- Last gear of a leg brace's drive. It must also let the joint's torque be measured, free of the limb's side forces, which the hub's bearings take.
- Datum: the hub's shoulder, z = 0, upward along the joint axis.
- Hub: shoulder 18.6 in diameter; seat above it 10.015 js6, up to z = 3.8; a key 3 wide stands 1.2 out of the seat and reaches up to z = 5.8. A flange of 22 diameter lies below, its top at z = -0.3.
- Pinion: 13 teeth, module 0.6, profile shift +0.3, at z = -0.7 to 4.1, centre distance 19.5.
- Four strain gauges, 3 x 3, must sit where the strain shows torque.
- Torque: 3 N m at peak, 4.4 N m when the drive's clutch slips.
- Room: radius 16.5, from z = -1.0 to 4.2.
- Greased case; 200 a year.

Torque can be read in the wheel itself if rim and middle are joined only by thin spokes. There are four, each 4 mm wide and 1.2 thick, between radii of 9.3 and 13 mm. At 3 N m each carries 3 / (4 x 0.01115) = 67 N, or 14 MPa of mean shear; at 4.4 N m it is 21. Each has a flat for one gauge. Four readings together cancel the effect of where the pinion stands.

The toothing has 52 teeth with a shift of -0.3, to suit pinion and centre distance, and is 4.5 mm wide. A recess 26 mm wide and 0.7 deep underneath clears the hub's flange.

The bore is 10 H5 for a light press fit. A heavier one would strain the wall over the keyway. The key carries the torque and clocks the wheel before the fit grips.

It is turned, the spokes milled and the keyway broached, then hobbed, hardened and ground in the bore.

CAD program (CadQuery, mm):

```python
"""Output wheel. The rim drives the middle through four thin spokes, which carry the joint's torque and none of the limb's forces.
A key takes the torque on to the hub, and clocks the wheel before its light press fit grips.
The hub's shoulder, the brief's z = 0, lies at z = 5.8 here."""

import math
import cadquery as cq

STAGE_3 = (0.6, 13, 52, 0.3)
BACKLASH = 0.03
WHEEL_3_Z = (5.1, 9.6)
HUB_SEAT_D = 10
HUB_KEY = (3, 6)
KEY_DEPTHS = (1.8, 1.4)
OUTPUT_LEAD = 0.3
SPOKES, SPOKE_R, SPOKE_W, SPOKE_Z = 4, (9.3, 13), 4, (5.8, 7)       # the output wheel's web is the torque sensor


def polar(radius, angle, centre=(0, 0)):
    return centre[0] + radius * math.cos(math.radians(angle)), centre[1] + radius * math.sin(math.radians(angle))


def tip_d(module, teeth, shift):
    return module * (teeth + 2 + 2 * shift)


def gear(module, teeth, shift, z):
    """The outline of an involute spur gear of 20 degrees at height z, with a tooth on the x axis."""
    pressure, pitch = math.radians(20), module * teeth / 2
    base, tip, root = pitch * math.cos(pressure), tip_d(module, teeth, shift) / 2, pitch - module * (1.25 - shift)
    involute = lambda a: math.tan(a) - a
    thick = module * (math.pi / 2 + 2 * shift * math.tan(pressure)) - BACKLASH
    half = lambda r: math.degrees(thick / (2 * pitch) + involute(pressure) - involute(math.acos(min(base / r, 1))) + (0.1 * module / r if r == root else 0))
    flank, step = pitch + shift * module, 360 / teeth
    outline = cq.Workplane("XY", origin=(0, 0, z)).moveTo(*polar(root, -half(root)))
    for middle in (k * step for k in range(teeth)):
        outline = (
            outline
            .threePointArc(polar(flank, middle - half(flank)), polar(tip, middle - half(tip)))
            .lineTo(*polar(tip, middle + half(tip)))
            .threePointArc(polar(flank, middle + half(flank)), polar(root, middle + half(root)))
            .lineTo(*polar(root, middle + step - half(root)))
        )
    return outline.close()


def spoke_windows(z):
    middle, width = sum(SPOKE_R) / 2, SPOKE_R[1] - SPOKE_R[0]
    end = math.degrees(math.asin((SPOKE_W + width) / 2 / middle))
    sketch = cq.Workplane("XY", origin=(0, 0, z))
    for k in range(SPOKES):
        start, centre, stop = [polar(middle, (k + 0.5) * 360 / SPOKES + side * (180 / SPOKES - end)) for side in (-1, 0, 1)]
        sketch = sketch.moveTo(*start).threePointArc(centre, stop)
    return sketch.offset2D(width / 2, "arc")


low, high = WHEEL_3_Z
bottom = cq.Workplane("XY", origin=(0, 0, low))
top = cq.Workplane("XY", origin=(0, 0, high))
lead_in = cq.Solid.makeCone(
    HUB_SEAT_D / 2 + OUTPUT_LEAD, HUB_SEAT_D / 2 - OUTPUT_LEAD, 2 * OUTPUT_LEAD, pnt=cq.Vector(0, 0, SPOKE_Z[0])
)
keyway = bottom.box(HUB_SEAT_D / 2 + KEY_DEPTHS[1], HUB_KEY[0], high - low, centered=(False, True, False))

result = (
    gear(STAGE_3[0], STAGE_3[2], -STAGE_3[3], low).extrude(high - low)
    .cut(bottom.circle(SPOKE_R[1]).extrude(SPOKE_Z[0] - low))
    .cut(top.circle(SPOKE_R[1]).circle(SPOKE_R[0]).extrude(SPOKE_Z[1] - high))
    .cut(spoke_windows(low).extrude(high - low))
    .cut(bottom.circle(HUB_SEAT_D / 2).extrude(high - low))
    .cut(cq.Workplane(obj=lead_in))
    .cut(keyway)
)
```
